Singles with a large centre hole need an adapter to sit centrally on a turntable's spindle.

- Record hole: 38.2 mm. The record is about 2 mm thick and lies on ribs 0.6 mm above the mat's flat middle.
- Spindle: 7.15 mm in diameter, standing 12.4 mm above the mat, with its top 3.3 mm rounded off.
- Keep the record within 0.25 mm of centre.
- When not in use, the adapter is dropped over a parking peg 7 mm in diameter and 14 mm high.
- It is put on and taken off by hand, with the record in place, and carries no load to speak of.
- 3,000 a year; black; the top is always in view.

The adapter has to fit two diameters and be easy to pick up. It is an ABS injection moulding, open underneath, so that its walls stay near 2 mm and the visible top does not sink.

The outside is 38 mm at the foot and the bore 7.3 mm at its upper end. The clearances are about 0.22 mm where the record lies and 0.15 mm at the bore's upper end, so the record can sit at most (0.22 + 0.15)/2 = 0.19 mm off centre. The bore opens to 7.5 mm at the bottom for draft, which also helps it find the spindle. Its narrow end, 9 mm up, still meets the spindle's straight part, which ends at 9.1 mm.

The height of 10 mm leaves about 7 mm above the record for the fingers. A dish 1 mm deep surrounds the bore. The gate is on the lower edge, out of sight.

The part in FreeCAD (millimetres):

```python
"""Adapter."""

import math

import FreeCAD as App
import Part
from FreeCAD import Vector

ADAPTER_D, ADAPTER_H, RECORD_HOLE = 38, 10, 7.3  # outside at the foot, height, and bore at its upper end, as wide as a long player's hole


def outline(points):
    """A face through (x, z) corners; a third number rounds that corner."""
    corners = [Vector(p[0], 0, p[1]) for p in points]
    bends = []
    for i, p in enumerate(points):
        corner = corners[i]
        if len(p) == 2:
            bends.append([corner])
            continue
        r = p[2]
        back = (corners[i - 1] - corner).normalize()
        ahead = (corners[(i + 1) % len(corners)] - corner).normalize()
        half = back.getAngle(ahead) / 2
        reach = r / math.tan(half)
        middle = (back + ahead).normalize() * (r / math.sin(half) - r)
        bends.append([corner + back * reach, corner + middle, corner + ahead * reach])

    edges = []
    for i, bend in enumerate(bends):
        edges.append(Part.LineSegment(bends[i - 1][-1], bend[0]).toShape())
        if len(bend) == 3:
            edges.append(Part.Arc(*bend).toShape())
    return Part.Face(Part.Wire(edges))


def spin(points):
    """Revolves an outline of (radius, z) about Z."""
    return outline(points).revolve(Vector(0, 0, 0), Vector(0, 0, 1), 360)


r, bore, h = ADAPTER_D / 2, RECORD_HOLE / 2, ADAPTER_H
adapter = spin([(bore + 0.1, 0), (bore + 1.9, 0), (bore + 2.1, h - 3), (7.5, h - 3), (8.5, h - 2), (r - 2.2, h - 2, 0.6), (r - 2, 0), (r, 0),
                (r - 0.2, h, 1.2), (7, h, 1), (6, h - 1, 1), (bore, h - 1)])

result = adapter
Part.show(result)
```
